In a pellet print head this part holds the hot barrel, feeds pellets to its screw and keeps 17 W of heat out of a nylon frame. Take the frame's inner floor as zero. The floor is 12 mm thick with a Ø40 hole, and a steel collar below it, with the same bore, is drawn up by four M5 screws on Ø54. The barrel comes from below with an M30 × 1.5 thread and ends at +52 mm; it must not work loose. A hopper with a Ø40 outlet rests at +96 mm, and a 14.85 mm screw turns in the middle. The frame is 80 mm wide inside. A 30 mm fan, with screws 24 mm apart, blows from one side at +64 mm. A blocked nozzle pulls the barrel down with 5.3 kN. 120 a year.

The jacket has to conduct heat, carry a thread and shed 17 W beside nylon, so it is aluminium, turned in one piece with its fins. Eleven grooves, 3 mm wide and 15 mm deep, cut the Ø70 body down to Ø40. They give roughly 0.06 m² of surface, but the fan blows into only four of them, about 0.02 m². To shed the 17 W alone at 25 K above the air, these need about 34 W/m² K. Smooth flow between walls 3 mm apart gives just that (7.5 × 0.027 / 0.006), with nothing to spare for the air's own warming, so the foot may run hotter and has to be measured at full heat on the first head.

Two fins are left 6 mm thick, because the fan's M3 screws go into them. A milled flat seats the fan, and a Ø26 pocket behind it spreads the air over several grooves.

The solid foot rests on the frame's floor, so the barrel's pull presses it down at about 2 MPa. A Ø40 pilot reaches through the floor and 5 mm beyond, and centres the collar too. The barrel has 36 mm of thread and an M5 set screw to lock it. On top, a cone narrows from Ø40 to a Ø16 throat for the pellets.

CAD program (CadQuery, mm):

```python
"""Cooling jacket. Its axis is z, upward; the frame's inner floor, the brief's zero, lies at z = -74, and the fan is on the -y side."""

import cadquery as cq

PITCH = {3: 0.5, 4: 0.7, 5: 0.8, 6: 1, 8: 1.25, 10: 1.5, 12: 1.75, 14: 2, 16: 2}
CHAMFER = 0.5

PILOT_PLAY = 0.04
FRAME_Z = (-86, 88)
FRAME_INSIDE = 74
JACKET_PCD = 54
JACKET_PILOT = 40
BORE_D = 15
JACKET_D = 70
JACKET_TOP = 22
BARREL_D = 30
BARREL_TOP = -22
FINE_PITCH = 1.5
FIN_ROOT, FIN_GAP, FIN_GAPS = 40, 3, [*range(-53, -27, 5), *range(-19, -3, 5), 5]  # two thick fins take the fan's screws
JACKET_FOOT = FRAME_Z[0] - 5  # the pilot goes through the floor and centres the collar too
JACKET_THREAD = (-62, BARREL_TOP - 4)  # right-hand: the screw's drag tightens it
FAN_AT = (0, -29, -10)
FAN_PITCH = 24
BARREL_LOCK_Z = -68.5

# The turned profile (r, z): up the outside, then down the bore
pilot_r = (JACKET_PILOT - PILOT_PLAY) / 2
jacket_r = JACKET_D / 2
bore_r = (BORE_D + 1) / 2
thread_r = BARREL_D / 2
minor_r = (BARREL_D - FINE_PITCH) / 2

outside = [
    (pilot_r - CHAMFER, JACKET_FOOT),
    (pilot_r, JACKET_FOOT + CHAMFER),
    (pilot_r, -FRAME_INSIDE),
    (jacket_r - CHAMFER, -FRAME_INSIDE),
    (jacket_r, -FRAME_INSIDE + CHAMFER),
]
for z in FIN_GAPS:
    outside += [(jacket_r, z), (FIN_ROOT / 2, z), (FIN_ROOT / 2, z + FIN_GAP), (jacket_r, z + FIN_GAP)]
outside += [(jacket_r, JACKET_TOP - CHAMFER), (jacket_r - CHAMFER, JACKET_TOP)]

inside = [
    (20, JACKET_TOP),
    (bore_r, -6),
    (bore_r, BARREL_TOP - CHAMFER + 2 * CHAMFER),
    (bore_r + CHAMFER, BARREL_TOP),
    (minor_r, BARREL_TOP),
    (minor_r, JACKET_THREAD[1]),
    (thread_r, JACKET_THREAD[1]),
    (thread_r, JACKET_THREAD[0]),
    (15.5, JACKET_THREAD[0]),
    (15.5, JACKET_FOOT + CHAMFER),
    (15.5 + CHAMFER, JACKET_FOOT),
]

jacket = cq.Workplane("XZ").polyline(outside + inside).close().revolve(360, (0, 0, 0), (0, 1, 0))

# Seat of the fan
fan = cq.Workplane("XZ", origin=FAN_AT)
jacket = jacket.cut(fan.rect(64, 33).extrude(7.5).edges("|Y").fillet(5))

# Plenum
jacket = jacket.copyWorkplane(fan).circle(26 / 2).cutBlind(-8)

# Fan holes: tapped, then the tapping drill beyond the thread
for d, depth in ((3, 7), (3 - PITCH[3], 7 + 3 * PITCH[3])):
    jacket = (
        jacket.copyWorkplane(fan)
        .rect(FAN_PITCH, FAN_PITCH, forConstruction=True)
        .vertices()
        .circle(d / 2)
        .cutBlind(-depth)
    )

# Collar holes
collar = cq.Workplane("XY", origin=(0, 0, -FRAME_INSIDE))
for d, depth in ((5, 16), (5 - PITCH[5], 16 + 3 * PITCH[5])):
    jacket = jacket.copyWorkplane(collar).polarArray(JACKET_PCD / 2, 45, 360, 4).circle(d / 2).cutBlind(depth)

# Set screw hole, from the bore out through the far side
barrel_lock = cq.Workplane("XZ", origin=(0, 0, BARREL_LOCK_Z)).circle(5 / 2).extrude(-JACKET_D)
jacket = jacket.cut(barrel_lock)

result = jacket
```
